- Joins a robot's forearm to its wrist and holds the reducer that rolls the wrist. Its weight hangs far out on the arm.
- Datum: centre of its rear face, x forward, mm.
- Forearm: tube 242 outside; spigot 199.85 x 6; twelve M10 threads on a 224 circle, the first at 15 degrees; 8 mm pin at the top of that circle.
- Ahead of the spigot lies a sealing disc, 199.85 x 15.7, which must be held endways.
- Reducer, entering from the rear: flange 194 x 16, bearing on a seat at x = 142; spigot 160 with an O-ring; twelve M8 screws on a 176 circle.
- A flange, 200 across, turns at x = 164. Its sprung gauge pin, 90 mm to the left (+y), needs a vee to find.
- An M18x1.5 oil drain at the bottom.
- Load: 180 kg, up to 958 mm ahead of the rear face, and 3,000 Nm of roll at peak.
- 800 a year.

Weight this far out loads every axis behind it, so the housing is an A356 sand casting with a cored middle, milled at both ends.

It continues the forearm's 242 mm tube for 162 mm, which leaves 2 mm to the turning flange. Twelve long M10 screws run from the front face through the wall into the forearm, so no outside flange is needed. Their heads stand 10 mm proud of the front face, and clear the rim of the turning flange by 4 mm. The payload's 1,690 Nm puts 4 x 1,690 / (12 x 0.224) = 2.5 kN on the most loaded one. The 11 mm holes lie in a 20 mm wall and are drilled half from each end; only 3.5 mm is left outside them, and 2 mm under the shallow groove that runs round the tube.

The rear bore is 200 for 22 mm, then steps to 196. That step traps the disc with 0.3 mm of play and still lets the 194 mm reducer flange pass. The reducer bolts to a 20 mm front wall, tapped right through. These holes lead from the oil to the open air, past the O-ring, so the screws are set with thread locker that seals them. The vee is cut in the front face.

CAD program (CadQuery, mm):

```python
"""Wrist housing. Origin: the wrist centre, on the tube's axis, 429 mm ahead of the rear face; x forward, z up. A4 is the axis that rolls the wrist."""

import math
import cadquery as cq

FOREARM = 1000
STOCK = 4  # on cast faces that are machined
LEAD_IN = 0.8
CLEARANCE = {3: 3.4, 4: 4.5, 5: 5.5, 6: 6.6, 8: 9, 10: 11, 12: 13.5, 16: 17.5, 20: 22, 24: 26}
NOTCH_ANGLE, NOTCH_DEPTH = 120, 2  # a vee, blunter than the pin's point, which rides down one flank and up the other
ARM_FRONT = 571
ARM_TUBE_D = 242
HOUSING_BORE = 200
HOUSING_SCREW_CIRCLE = 224
HOUSING_PILOT_DEPTH = 22
HOUSING_FRONT, HOUSING_SEAM = -267, -302
A4_FACE = -265
A4_GAUGE_R = 90
REDUCER_FLANGE_D, REDUCER_FLANGE, REDUCER_BODY_D = 194, 22, 160
CASE_SCREW_D, CASE_SCREW_CIRCLE, CASE_SCREW_COUNT = 8, 176, 12
PILOT_PLAY = 0.03
HOUSING_PLUG_X = -340
HOUSING_REAR = ARM_FRONT - FOREARM
HOUSING_WALL = A4_FACE - REDUCER_FLANGE  # the seat of the A4 case

# the tube with its seam groove, bores and seats, as (x, radius)
r = ARM_TUBE_D / 2
bore = HOUSING_BORE / 2
way = REDUCER_FLANGE_D / 2 + 1
seat = (REDUCER_FLANGE_D + 1.5) / 2
pilot = (REDUCER_BODY_D + PILOT_PLAY) / 2
housing = (
    cq.Workplane("XY")
    .polyline([
        (HOUSING_REAR, r),
        (HOUSING_SEAM - 1.5, r),
        (HOUSING_SEAM, r - 1.5),
        (HOUSING_SEAM + 1.5, r),
        (HOUSING_FRONT, r),
        (HOUSING_FRONT, pilot),
        (HOUSING_WALL - 0 + LEAD_IN, pilot),
        (HOUSING_WALL, pilot + LEAD_IN),
        (HOUSING_WALL, seat),
        (HOUSING_WALL - STOCK, seat),
        (HOUSING_WALL - STOCK, bore + 1),
        (HOUSING_REAR + 36, bore + 1),
        (HOUSING_REAR + 32.4, way),
        (HOUSING_REAR + HOUSING_PILOT_DEPTH, way),
        (HOUSING_REAR + HOUSING_PILOT_DEPTH, bore),
        (HOUSING_REAR + LEAD_IN, bore),
        (HOUSING_REAR, bore + LEAD_IN),
    ])
    .close()
    .revolve(360, (0, 0, 0), (1, 0, 0))
)

# oil plug: boss, spot face and bore
boss = (
    cq.Workplane("XZ", origin=(HOUSING_PLUG_X, 0, 0))
    .polyline([(0, 10 - r), (20, 10 - r), (18, -r - 6), (0, -r - 7)])
    .close()
    .revolve(360, (0, 0, 0), (0, 1, 0))
)
plug = cq.Workplane("XY", origin=(HOUSING_PLUG_X, 0, -r - 8))
housing = (
    housing.union(boss)
    .cut(plug.circle(28 / 2).extrude(9))
    .cut(plug.circle(18 / 2).extrude(32))
)

# wrist screws
housing = housing.cut(
    cq.Workplane("YZ", origin=(HOUSING_REAR, 0, 0))
    .polarArray(HOUSING_SCREW_CIRCLE / 2, 15, 360, 12)
    .circle(CLEARANCE[10] / 2)
    .extrude(HOUSING_FRONT - HOUSING_REAR)
)

# A4 case screws
housing = housing.cut(
    cq.Workplane("YZ", origin=(HOUSING_WALL, 0, 0))
    .polarArray(CASE_SCREW_CIRCLE / 2, 180 / CASE_SCREW_COUNT, 360, CASE_SCREW_COUNT)
    .circle(CASE_SCREW_D / 2)
    .extrude(HOUSING_FRONT - HOUSING_WALL)
)

# dowel, reamed
core = 8 / 2 - 0.15
housing = housing.cut(
    cq.Workplane("XY", origin=(HOUSING_REAR, 0, HOUSING_SCREW_CIRCLE / 2))
    .polyline([(0, 0), (0, 4), (12, 4), (12, core), (14, core), (14 + core * math.tan(math.radians(20)), 0)])
    .close()
    .revolve(360, (0, 0, 0), (1, 0, 0))
)

# A4 zero: the axis is at its zero where the gauge's pin stands lowest
half = NOTCH_DEPTH * math.tan(math.radians(NOTCH_ANGLE / 2))
notch = (
    cq.Workplane("XZ", origin=(HOUSING_FRONT, A4_GAUGE_R + 4, 0))
    .polyline([(-NOTCH_DEPTH, 0), (0, half), (1, half), (1, -half), (0, -half)])
    .close()
    .extrude(8)
)
for y, side in ((A4_GAUGE_R - 4, half), (A4_GAUGE_R + 4, -half)):
    notch = notch.union(
        cq.Workplane("XZ", origin=(HOUSING_FRONT, y, 0))
        .polyline([(-NOTCH_DEPTH, 0), (0, side), (1, side), (1, 0)])
        .close()
        .revolve(180, (0, 0, 0), (1, 0, 0))
    )

result = housing.cut(notch)
```
